The shuttle's benches are bolted down through a plastic shell, and a screw that squeezes plastic works loose. I want a sleeve that takes the clamping force instead.

From the top down, the stack is: the head of an M8 cap screw, 13 mm across; a steel box tube 20 mm high with 3 mm walls, to which the sleeve can be fixed; the shell, 3.5 mm thick, with an 18 mm hole; and a solid steel post cap, tapped M8. All are on one axis. The shell must stay free to grow with heat.

The screw pulls with up to 15 kN. Eight sleeves go into each cart, 400 a year. Rain can reach the joint.

The sleeve has to bridge everything between screw head and post cap, with 0.5 mm to spare for the shell, so its length is 20 + 3.5 + 0.5 = 24 mm. It passes through both walls of the box tube, is welded to the upper one only, and stands out 4 mm below. The weld is ground flush for the screw head; a bead under the lower wall would fill the gap around the sleeve in the shell's hole. The bench then rests on steel, 0.5 mm clear of the shell. A 23.5 mm sleeve leaves the shell no play: it fills the 3.5 mm exactly, and one only 0.1 mm thicker is squeezed and can't slide as it grows.

I saw it from 14 × 2.5 mm tube in S235, which welds well. Its 9 mm bore clears the M8 screw. The section is 90 mm², so 15 kN gives 166 MPa, below the 235 at which it yields. Right under the 13 mm head it is 217, still below.

In the shell's 18 mm hole, 2 mm stays free all round for heat growth.

Square sawn ends are all it needs. It is coated together with the bench frame.

CAD program (build123d, mm):

```python
"""Bar sleeve."""

import math
from build123d import *

SEAT_BAR = (40, 20, 3)
SLEEVE = (14, 2.5)
TUB_WALL = 3.5
SHELL_PLAY = 0.5  # keeps the shell free to slide between box tube and post cap


def sin(a):
    return math.sin(math.radians(a))


def tan(a):
    return math.tan(math.radians(a))


def rounded_path(corners, radii, closed):
    """Lines and arcs through the corners, each rounded by its radius."""
    spans = []
    for k, (p, r) in enumerate(zip(corners, radii)):
        if r:
            a, b = (corners[k - 1] - p).normalized(), (corners[(k + 1) % len(corners)] - p).normalized()
            half = a.get_angle(b) / 2
            spans.append((p + a * (r / tan(half)), p + (a + b).normalized() * (r / sin(half) - r), p + b * (r / tan(half))))
        else:
            spans.append((p, None, p))
    edges = []
    for k, (start, middle, end) in enumerate(spans):
        if middle is not None:
            edges.append(Edge.make_three_point_arc(start, middle, end))
        following = spans[(k + 1) % len(spans)][0]
        if (closed or k < len(spans) - 1) and (following - end).length > 1e-6:
            edges.append(Edge.make_line(end, following))
    return Wire(edges)


def outline(points):
    """A sketch through (x, y) or (x, y, corner radius)."""
    if sum(a[0] * b[1] - b[0] * a[1] for a, b in zip(points, [*points[1:], points[0]])) < 0:
        points = points[::-1]
    return Face(rounded_path([Vector(p[0], p[1]) for p in points], [p[2] if len(p) > 2 else 0 for p in points], True))


def rect(x0, x1, y0, y1, r=0):
    return [(x0, y0, r), (x1, y0, r), (x1, y1, r), (x0, y1, r)]


def spin(profile, mode=Mode.ADD):
    revolve(Plane.XZ * outline(profile), Axis.Z, mode=mode)


def round_tube(size, start, end):
    spin(rect(size[0] / 2 - size[1], size[0] / 2, start, end))


long = SEAT_BAR[1] + TUB_WALL + SHELL_PLAY

with BuildPart() as part:
    round_tube(SLEEVE, -long, 0)

result = part.part
```
